Three brass contact sleeves have to be held from behind in an outlet, insulated from each other at 230 V. Datum: centre of the housing floor's rear face, z rearward.

The sleeves' tails are 13 across with a flat 5 from their axes, and lie from z 2 to z 16 on a radius of 12.5, 120 degrees apart. They must be free to shift a few tenths but not to turn. Each takes a 6 mm² wire from the rear, clamped by a screw that is driven from radially outside, 5.5 from the tail's end. Seen from the rear, the flat lies a quarter turn clockwise from the screw.

The floor is a ring, 45.8 inside and 61.7 outside. In front of it a contact carrier has tubes round the sleeves, which reach back to z 1.6 and are 11.4 across there (the earth's 13.4), and a central boss ending at z -28, with a 2.8 pilot hole for a 3.5 tapping screw. The round space between the tubes narrows from 11.5 at the floor to 10.9 at the boss. A plug going in pushes each sleeve back with up to 30 N. We make 40,000 outlets of this kind a year.

The part insulates, locates and takes the push, so it is one moulding in flame-retardant PA6.

A disc 52.6 across and 3 thick laps the floor's opening by 3.4 all round. Three towers, 16.6 across, stand behind it. Their pockets narrow from 13.9 at the mouth to 13.6 at the bottom, so a tail can shift by 0.28 at its rear end and 0.43 at its front end to line up with its pin. A flat 5.3 from the axis keeps it from turning. The tails lie 2 below the disc's face, and the carrier's tubes dip into the pockets, which lengthens the path between poles.

Each pocket ends in a floor 2 thick that takes the 30 N, with a 7 mm hole for the wire. A slot 4.8 wide lets the driver reach the clamping screw.

It is fastened to the carrier's boss, 28 forward. A hollow stem, 10.9 across, reaches there between the tubes, with one screw sunk inside it. That screw holds the whole push of 90 N.

CAD program (build123d, mm):

```python
"""Blue retainer. Here z points forward, and the housing floor's rear face lies at z -48."""

from collections import namedtuple
from build123d import *

DRAFT = 0.6
CUT = Mode.SUBTRACT
CLEARANCE = 3.9
Outlet = namedtuple("Outlet", "name poles collar insert circle keyway reach offset")  # insert and circle are radii; of the rest, only poles is used here
BLUE = Outlet("Blue", 3, 29.6, 23.3, 12.5, 35.5, 17, 3.6)
PLUG_DEPTH = 46
REAR = -PLUG_DEPTH - 2
RETAINER_T, RETAINER_LAP, POCKET_FLOOR, FLOAT = 3, 3, 2, 0.45  # the sleeves float in its pockets
TIE_Z = -20
LIVE, EARTH = 6, 8  # plug pins
TAIL_D, TAIL_L, TAIL_FLAT, CLAMP_Z = 13, 14, 5, 5.5  # the flat keys the sleeve in its pocket
TAIL_Z = REAR - 2 - TAIL_L  # the tails lie sunk in the retainer, for creepage


def slab(w, h, r, z0, z1, at=((0, 0),), draft=DRAFT, mode=Mode.ADD):
    """Rounded rectangles on z0, extruded to z1 and narrowing by the draft."""
    with BuildSketch(*[Plane((x, y, z0), (1, 0, 0), (0, 0, z1 - z0)) for x, y in at]) as outline:
        RectangleRounded(w, h, r) if r else Rectangle(w, h)
    for face in outline.sketch.faces():
        extrude(face, abs(z1 - z0), taper=draft, mode=mode)


def post(d, z0, z1, at=((0, 0),), draft=DRAFT, mode=Mode.ADD):
    """Round bosses or cored holes, d across on z0 and narrowing toward z1."""
    with BuildSketch(*[Plane((x, y, z0), (1, 0, 0), (0, 0, z1 - z0)) for x, y in at]) as outline:
        Circle(d / 2)
    extrude(outline.sketch, abs(z1 - z0), taper=draft, mode=mode)


def poles(o):
    """Pin size and place of each pole: earth on +x, then clockwise, seen from the front, the phases and neutral."""
    return [(LIVE if k else EARTH, Rot(0, 0, -k * 360 / o.poles) * Pos(o.circle, 0)) for k in range(o.poles)]


def spot(place):
    return [(place.position.X, place.position.Y)]


def tail_pocket():
    with BuildPart() as pocket:
        post(TAIL_D + 2 * FLOAT, REAR, TAIL_Z)
        slab(TAIL_D, 4, 0, TAIL_Z, REAR - RETAINER_T, [(0, TAIL_FLAT + 0.3 + 2)], mode=CUT)
    return pocket.part


o = BLUE

end = TAIL_Z - POCKET_FLOOR
with BuildPart() as retainer:
    post(2 * (o.insert + RETAINER_LAP), REAR, REAR - RETAINER_T)
    post(10.9, REAR, TIE_Z)
    post(8, REAR - RETAINER_T, TIE_Z - RETAINER_T, mode=CUT)
    post(CLEARANCE, TIE_Z - RETAINER_T, TIE_Z, mode=CUT)
    for _, place in poles(o):
        post(TAIL_D + 3.6, REAR - RETAINER_T, end, spot(place))
        add(place * tail_pocket(), mode=CUT)
        # Wire entry, and a slot for the terminal screw
        post(7, end, TAIL_Z, spot(place), mode=CUT)
        with BuildPart(mode=Mode.PRIVATE) as slot:
            slab(10, 4.8, 0, end, TAIL_Z + CLAMP_Z + 3, [(5, 0)])
        add(place * slot.part, mode=CUT)

result = retainer.part
```
